The top of a robot's wrist has a gear chamber with a screwed lid, which needs a smooth cover. Datum: the wrist's pivot axis, which runs along y; the wrist's top face is 34 mm above it.

- Wrist: x from −28 to 35, y ±28, with 4 mm radii at the rear corners. Its top 8 mm is cut back to y ±26.
- On the top face: a lid from x = −25.5 to 27 and y ±25.5. With its screw heads it stands 7 mm high.
- M3 threads at (23, ±22), beside cut-backs in the lid.
- A separate front cover begins at x = 35.
- The wrist swings between two cheeks 62 mm apart, and past a wall 68 mm from the pivot.
- Cleaned with a cloth; removed to open the chamber. 400 a year.

The swing sets the size. I make the cap 18 mm high, which puts its farthest edge √(34.8² + 52²) = 62.6 mm from the pivot, over 5 mm short of the wall. Inside there are 16 mm at the middle, plenty over the screw heads.

It is an ABS moulding with 2 mm walls and 1° of draft, drawn straight off its core. The top is crowned across the wrist with a 90 mm radius. That stiffens the thin roof, lets liquid run off, and drops the sides by about 4.5 mm.

The walls follow the wrist's outline, so the lid has about 0.4 mm at each side. The front stops 0.2 mm before the front cover, and that hidden side takes the mould's gate.

Two screws are enough for so small a cap. Each is in a recess open to the side, with its floor on the metal face.

CAD program (build123d, mm):

```python
"""Wrist cap. z = 0 is its rim, on the wrist's top face, 34 above the pivot axis."""

import math
from functools import cache
from build123d import *

DRAFT = 1.2
SKIN, SKIN_DRAFT, NOTCH = 2, 1, 7  # mouldings: wall, draft, width of a screw's notch
SEAM = 0.4
CLEAR = {2.5: 2.9, 3: 3.4, 4: 4.5}
WRIST_X = (-28, 35)
WRIST_HALF = 28
WRIST_Z = (-52, 34)
WRIST_EDGE = 3
WRIST_CAP_TOP = 52
WRIST_CROWN_R = 90
WRIST_CAP_SCREWS = [(23, -22), (23, 22)]
Z = Vector(0, 0, 1)


def at_x(x):
    """Sketch plane with coordinates (y, z); its normal is +x."""
    return Plane.YZ.offset(x)


def at_z(z):
    return Plane.XY.offset(z)


def lean(height, angle=DRAFT):
    return height * math.tan(math.radians(angle))


def outline(corners):
    """A polygon; a corner's third number is its radius."""
    points = [c[:2] for c in corners]
    if sum(a[0] * b[1] - a[1] * b[0] for a, b in zip(points, points[1:] + points[:1])) < 0:
        points.reverse()
    with BuildSketch() as sketch:
        Polygon(*points, align=None)
        for x, y, radius in (c for c in corners if len(c) == 3):
            fillet(sketch.vertices().sort_by_distance((x, y, 0))[0], radius)
    return sketch.sketch


def window(x0, x1, y0, y1, radius=0):
    return outline([(x, y, radius) if radius else (x, y) for x, y in ((x0, y0), (x1, y0), (x1, y1), (x0, y1))])


def discs(d, *centres):
    with BuildSketch() as sketch, Locations(*(centres or [(0, 0)])):
        Circle(d / 2)
    return sketch.sketch


def prism(sketch, plane, start, end):
    """The sketch, drawn out between two coordinates of at_x or at_z."""
    way = plane(end).origin - plane(start).origin
    with BuildPart() as body:
        extrude(plane(start) * sketch, way.length, dir=way.normalized())
    return body.part


def drafted(sketch, plane, parting, *ends, angle=DRAFT):
    """The sketch at a parting, narrowing from there to each end."""
    with BuildPart() as body:
        for end in ends:
            height = (plane(end).origin - plane(parting).origin).dot(plane(0).z_dir)
            half = extrude(sketch, abs(height), dir=Z, taper=angle, mode=Mode.PRIVATE)
            add(plane(parting) * (half if height > 0 else half.mirror(Plane.XY)))
    return body.part


def rounded(body, axis, end, radius):
    """The body with the edges of its first (0) or last (-1) face along the axis rounded."""
    return body.fillet(radius, body.edges().group_by(axis)[end])


def cut(*bodies):
    add(list(bodies), mode=Mode.SUBTRACT)


def keep(body):
    add(body, mode=Mode.INTERSECT)


def wrist_plan(inset=0, front=WRIST_X[1]):
    x, y = WRIST_X[0] + inset, WRIST_HALF - inset
    return outline([(x, -y, WRIST_EDGE + 1 - inset), (front, -y), (front, y), (x, y, WRIST_EDGE + 1 - inset)])


def notch(at, out, inset, floor=0, length=0):
    """A screw's recess, open toward the angle out; grown by inset, it shapes the wall round it."""
    half, low = NOTCH / 2 + inset, floor + SKIN - inset - (inset > 0 and floor == 0)
    shape = window(-half - lean(60, SKIN_DRAFT), 60, -half - length / 2 - lean(60, SKIN_DRAFT), half + length / 2 + lean(60, SKIN_DRAFT), half + 0.5)
    return Location(at, out) * rounded(drafted(shape, at_z, low + 60, low, angle=SKIN_DRAFT), Axis.Z, 0, 0.6)


def moulding(form, screws, floor=0):
    """An even skin on the form, with a hole in each screw's recess."""
    with BuildPart() as cover:
        add(form(0))
        cut(form(SKIN))
        cut(prism(discs(CLEAR[3], *screws), at_z, floor, floor + SKIN))
    return cover.part


@cache
def wrist_cap_form(inset):
    with BuildPart() as form:
        add(drafted(wrist_plan(inset, WRIST_X[1] - SEAM / 2 - inset), at_z, 0, WRIST_CAP_TOP - WRIST_Z[1] + 1, angle=SKIN_DRAFT))
        keep(prism(discs(2 * (WRIST_CROWN_R - inset), (0, WRIST_CAP_TOP - WRIST_Z[1] - WRIST_CROWN_R)), at_x, -60, 60))
        fillet(form.faces().sort_by(Axis.Z)[-1].edges().sort_by(Axis.X)[:-1], 2.5 - inset)
        cut(*(notch((x, y), math.copysign(90, y), inset) for x, y in WRIST_CAP_SCREWS))
    return form.part


@cache
def make_wrist_cap():
    return moulding(wrist_cap_form, WRIST_CAP_SCREWS)


result = make_wrist_cap()
```
